This gear sits on the servo motor that turns a robot's tool flange. Measure from the motor's flange face.

- Motor shaft: Ø19, ends at 35, M6 thread in its end. Its key is 6 wide, stands 2.5 proud, and lies from 7 to 25.
- Mating wheel: module 1.5, 47 teeth, 60 mm from the motor's axis, teeth from 28 to 42.
- Behind that wheel, on the same axis, turns another of Ø82.5. It starts at 52, and nothing on the motor may touch it.
- Motor and gear go in together through a Ø56 hole.

The load is 2.9 N m rated and 8.6 N m peak, reversing all day, at up to 3,920 rpm in grease. 300 a year.

Centre distance and wheel leave 2 × 60 / 1.5 − 47 = 33 teeth. The tip diameter is then 52.5 mm, which passes the Ø56 hole.

The teeth run from 27 to 43, so they overlap the wheel's by 1 mm at each end. A peak of 8.6 N m puts 347 N on the pitch circle, about 45 MPa at a tooth's root. Wear in constant reversal matters more, hence 16MnCr5, hobbed, case-hardened and ground.

An 8 mm web closes the bore at the shaft's end, and an M6 screw through it holds the gear on. The gear ends at 43, 9 mm short of the second wheel, and the screw's head at 49.

The web makes the bore blind, so a broach can't pass through. The keyway is cut with a single-tooth broach that runs out into a groove from 26 to 30. The hub is Ø32 and starts at 5, clear of the motor's face.

CAD program (CadQuery, mm):

```python
"""Turn pinion."""

import math
import cadquery as cq

CLEAR = {3: 3.4, 4: 4.5, 5: 5.5, 6: 6.6, 8: 9, 10: 11, 12: 13.5, 16: 17.5, 20: 22}
SLIP = 0.04
BACKLASH = 0.1


class Teeth:
    def __init__(self, module, count, z0, z1):
        self.module, self.count = module, count
        self.z0, self.z1 = z0, z1

    @property
    def r(self):
        return self.module * self.count / 2

    @property
    def tip(self):
        return self.r + self.module


class Key:
    """A parallel key. sunk: how deep it lies in the shaft."""

    def __init__(self, width, height, length, sunk):
        self.width, self.height, self.length = width, height, length
        self.sunk = sunk


class Motor:
    """A servo motor with its flange face at z = 0 and its shaft along +z."""

    def __init__(self, shaft_d, shaft_l, key, end_screw):
        self.shaft_d, self.shaft_l = shaft_d, shaft_l
        self.key = key
        self.end_screw = end_screw


def polar(r, angle):
    return r * math.cos(math.radians(angle)), r * math.sin(math.radians(angle))


WRIST_MOTOR = Motor(19, 35, Key(6, 6, 18, 3.5), 6)
MOTOR_KEY_Z = 7
GEAR_HUB_Z = 5
T_PINION = Teeth(1.5, 33, 27, 43)


def input_gear(motor, hub_d, hub_end, teeth):
    """The blank of a pinion that sits on a motor's shaft, held by a screw through its tip."""
    bore, screw = (motor.shaft_d + SLIP / 2) / 2, CLEAR[motor.end_screw] / 2
    return (
        cq.Workplane("XZ")
        .polyline([
            (bore, GEAR_HUB_Z + 0.5), (bore + 0.5, GEAR_HUB_Z),
            (hub_d / 2 - 1, GEAR_HUB_Z), (hub_d / 2, GEAR_HUB_Z + 1),
            (hub_d / 2, hub_end), (teeth.tip, hub_end), (teeth.tip, teeth.z1),
            (screw, teeth.z1), (screw, motor.shaft_l), (bore, motor.shaft_l),
        ])
        .close()
        .revolve(360, (0, 0, 0), (0, 1, 0))
    )


T_INPUT = input_gear(WRIST_MOTOR, 32, T_PINION.z0, T_PINION)


def flank(module, count, r):
    """Half the angle of an involute tooth at a radius, in degrees."""
    pressure = math.radians(20)
    roll = math.acos(min(module * count / 2 * math.cos(pressure) / r, 1))
    return math.degrees((math.pi / 2 - BACKLASH / module) / count + math.tan(pressure) - pressure - math.tan(roll) + roll)


def hobbed(teeth):
    """The cutter for spur teeth, the first of them on +x."""
    root, top = teeth.r - 1.25 * teeth.module, teeth.tip + 0.05
    start = max(root, teeth.r * math.cos(math.radians(20)))
    side = [(r, flank(teeth.module, teeth.count, r)) for r in (start, 0.6 * start + 0.4 * top, top)]
    pitch, foot = 360 / teeth.count, side[0][1]
    cutter = cq.Workplane("XY", origin=(0, 0, teeth.z0)).circle(top + 1).moveTo(*polar(root, foot - pitch))
    for k in range(teeth.count):
        middle = k * pitch
        up, down = ([polar(r, middle + way * a) for r, a in side] for way in (-1, 1))
        cutter = (
            cutter.lineTo(*polar(root, middle - foot))
            .lineTo(*up[0])
            .threePointArc(up[1], up[2])
            .lineTo(*down[2])
            .threePointArc(down[1], down[0])
            .lineTo(*polar(root, middle + foot))
        )
    return cutter.close().extrude(teeth.z1 - teeth.z0)


def keyway_reach(bore, key):
    return bore / 2 + key.height - key.sunk + 0.3


def keyway(bore, key, z0, z1):
    """A hub's keyway, on +x."""
    return cq.Workplane("XY", origin=(0, 0, z0)).box(
        keyway_reach(bore, key), key.width, z1 - z0, centered=(False, True, False)
    )


def keyway_end(motor):
    return MOTOR_KEY_Z + motor.key.length + 1


def keyway_relief(motor):
    """The groove in a pinion's bore, into which the single-tooth broach and its chips run out."""
    return (
        cq.Workplane("XY", origin=(0, 0, keyway_end(motor)))
        .circle(keyway_reach(motor.shaft_d, motor.key) + 0.8)
        .extrude(4)
    )


def pinion(blank, motor, teeth):
    return (
        blank
        .cut(keyway_relief(motor))
        .cut(keyway(motor.shaft_d, motor.key, GEAR_HUB_Z, keyway_end(motor)))
        .cut(hobbed(teeth))
    )


result = pinion(T_INPUT, WRIST_MOTOR, T_PINION)
```
